- Job: carry 3 A at 21 V from one side of a dock's tongue into a robotic mower, and keep pressing on it.
- Datum: the port's floor, and the axis of the M4 screw that clamps the contact there and leads the current on.
- Tongue: its side runs parallel to the screw, 10.5 mm from the axis. Its tip stops 22 mm above the floor. It is 16 mm high, centred on the screw, and may arrive several millimetres off to the side.
- Room: the port's outer wall is 22.9 mm from the axis at the floor and 24 mm at the mouth, 42.4 mm up. Above the screw's centre there are 11.9 mm at the floor.
- Environment: rain, wet grass, fertiliser; docking several times a day.
- Quantity: 60,000 a year.

The contact must be conductor and spring in one, so it is a strip of phosphor bronze, 0.6 mm thick and 22 mm wide, blanked and bent. Nickel plating protects it from wet grass.

A foot with a 4.4 mm hole lies under the screw. The strip then turns up at a 2 mm inside radius into a 22 mm straight leg. The leg's inner face stands 9.7 mm from the screw's axis, so the tongue pushes it out by 0.8 mm less any play.

With the heel taken as fixed, 0.8 mm over a 19.5 mm lever gives about 14 N and 210 MPa, which spring-hard bronze bears. In truth the bend and the foot's end beyond the screw's washer give too, and leave about 10 N per millimetre: the contact presses with about 8 N.

The last 19 mm flare outward by 35°. The tip ends about 21 mm from the axis, 10 mm beyond the tongue's side, and so catches a tongue that arrives off centre. It stays just inside the port's mouth.

Catching the tongue doesn't by itself centre it. The contact can follow the tongue's side inward by only 0.8 mm, so a tongue that stays several millimetres off loses touch with the contact on its far side, and the charge stops. The near one can't give way either: pushed out by about 1 mm, its tip meets the port's outer wall. So the dock's designer is asked to mount the tongue so that it slides sideways, under 5 N or less, by 10 mm each way, which is all that the flare can catch. Weak springs, counted in those 5 N, bring it back to the middle when the mower leaves; left where it was, it could meet the next docking twice as far off. This contact and its twin on the other side push it back with about 20 N per millimetre, so it then settles within 0.3 mm of the middle, and the one that presses less still does so with about 5 N. The sliding mount is part of the dock, so the model below has only the contact.

The model, in CadQuery:

```python
"""Charging contact."""

import math
import cadquery as cq

LARGE_CLEAR = 4.4
PORT_SCREW_X = 30
CONTACT_T, CONTACT_H, CONTACT_X, CONTACT_BEND, CONTACT_FLARE = 0.6, 22, 40, 2, 35

CONTACT_FOOT, CONTACT_LEG, CONTACT_TIP = 8, 22, 19  # the flats: behind the screw, along the tongue, flared

r = CONTACT_BEND + CONTACT_T
leg_x = CONTACT_X - PORT_SCREW_X + CONTACT_T / 2  # the outer face of the tongue
heel_x = leg_x - r
knee_x, knee_z = leg_x + CONTACT_BEND, r + CONTACT_LEG  # the centre of the upper bend
sin, cos = math.sin(math.radians(CONTACT_FLARE)), math.cos(math.radians(CONTACT_FLARE))

contact = (
    cq.Workplane("XZ")
    .moveTo(-CONTACT_FOOT, 0)
    .lineTo(heel_x, 0)
    .tangentArcPoint((leg_x, r), relative=False)
    .lineTo(leg_x, knee_z)
    .tangentArcPoint((knee_x - CONTACT_BEND * cos, knee_z + CONTACT_BEND * sin), relative=False)
    .line(CONTACT_TIP * sin, CONTACT_TIP * cos)
    .line(-CONTACT_T * cos, CONTACT_T * sin)
    .line(-CONTACT_TIP * sin, -CONTACT_TIP * cos)
    .tangentArcPoint((leg_x - CONTACT_T, knee_z), relative=False)
    .lineTo(leg_x - CONTACT_T, r)
    .tangentArcPoint((heel_x, CONTACT_T), relative=False)
    .lineTo(-CONTACT_FOOT, CONTACT_T)
    .close()
    .extrude(CONTACT_H / 2, both=True)
    .cut(cq.Workplane("XY").circle(LARGE_CLEAR / 2).extrude(CONTACT_T))
)

result = contact
```
